- Stands between a cart's frame and one of its swivel castors.
- Heights from the floor: the foot plate's top is at 119 mm, the frame beam's underside at 247 mm. Both are steel and will be welded to it.
- The beam above is 40 mm wide.
- The foot plate is 68 x 100 mm. Castor screws with 10 mm heads stand on it at (±24, ±39) from the leg's middle and must take a key.
- Vertical load: up to 1,200 N.
- If the castor jams, the towing vehicle drags at the floor with 700 N, along the 100 mm side of the plate.
- A triangular brace, 70 mm high, supports the top joint on that side.
- Quantity: 800 a year, powder-coated with the frame.

Weight is no issue here: 1,200 N on about 300 mm² of tube is 4 MPa. The jammed castor decides. It bends the leg's top with 700 N x 247 mm = 173 N m. Square tube of 40 x 40 x 2 mm, with its rounded corners, has 3,470 mm³, which gives 50 MPa before the brace takes its share. S235 carries that easily.

The 40 mm width also matches the beam above, so the weld runs along flush edges. On the foot plate it leaves 14 mm between the tube's face and the screw heads, enough for a key.

The piece is sawn square to 128 mm from stock tube, and needs no other forming.

Both ends are closed by welding. A 4 mm hole in one face, 20 mm above the foot, lets the hot air out; otherwise it would blow through the last stretch of weld.

The model, in build123d:

```python
"""Leg. z = 0 is its lower end, on the foot plate, 119 above the floor; y runs along the plate's 100 mm side."""

from math import acos, sin, tan
from build123d import *

CART_CASTER_H = 107
TUBE = 40
TUBE_WALL = 2
FOOT_T = 12
BEAM_Z = 247
FOOT_Z = CART_CASTER_H + FOOT_T
CUT = Mode.SUBTRACT
X, Y, Z = Vector(1, 0, 0), Vector(0, 1, 0), Vector(0, 0, 1)
WAY = {"x": X, "y": Y, "z": Z}


def point(axis, at, spot):
    u, v = spot[:2]
    return Vector({"x": (at, u, v), "y": (u, at, v), "z": (u, v, at)}[axis])


def rectangle(u0, u1, v0, v1, r=0):
    return [(u0, v0, r), (u1, v0, r), (u1, v1, r), (u0, v1, r)]


def window(centre, size, r=0):
    return rectangle(centre[0] - size[0] / 2, centre[0] + size[0] / 2, centre[1] - size[1] / 2, centre[1] + size[1] / 2, r)


def sketch(axis, at, outline):
    """A closed outline. A third number rounds that corner, a negative one chamfers it; "arc" marks a point on an arc."""
    spots, nodes = [point(axis, at, p) for p in outline], []
    for k, corner in enumerate(outline):
        here, r = spots[k], corner[2] if len(corner) > 2 else 0
        if r == "arc" or not r:
            nodes.append((here, r == "arc"))
            continue
        back, on = (spots[k - 1] - here).normalized(), (spots[(k + 1) % len(spots)] - here).normalized()
        half = acos(back.dot(on)) / 2
        reach = r / tan(half) if r > 0 else -r
        bulge = [(here + (back + on).normalized() * (r / sin(half) - r), True)] if r > 0 else []
        nodes += [(here + back * reach, False), *bulge, (here + on * reach, False)]
    edges = []
    for k, (here, on_arc) in enumerate(nodes):
        after, arc_next = nodes[(k + 1) % len(nodes)]
        if on_arc:
            edges.append(Edge.make_three_point_arc(nodes[k - 1][0], here, after))
        elif not arc_next and (after - here).length > 1e-6:
            edges.append(Edge.make_line(here, after))
    return Face(Wire(edges))


def prism(axis, a, b, *outlines, mode=Mode.ADD):
    extrude([sketch(axis, a, o) for o in outlines], amount=abs(b - a), dir=WAY[axis] * (1 if b > a else -1), mode=mode)


def rod(axis, a, b, d, spots=((0, 0),), mode=Mode.ADD):
    with Locations(*[Plane(point(axis, (a + b) / 2, s), z_dir=WAY[axis]) for s in spots]):
        Cylinder(d / 2, abs(b - a), mode=mode)


def holes(axis, a, b, d, spots=((0, 0),)):
    rod(axis, a, b, d, spots, CUT)


def square_tube(axis, length, height=TUBE):
    prism(axis, 0, length, window((0, 0), (TUBE, height), 2 * TUBE_WALL))
    prism(axis, 0, length, window((0, 0), (TUBE - 2 * TUBE_WALL, height - 2 * TUBE_WALL), TUBE_WALL), mode=CUT)


with BuildPart() as leg:
    square_tube("z", BEAM_Z - FOOT_Z)
    holes("y", 0, TUBE, 4, [(0, 20)])  # vent

result = leg.part
```
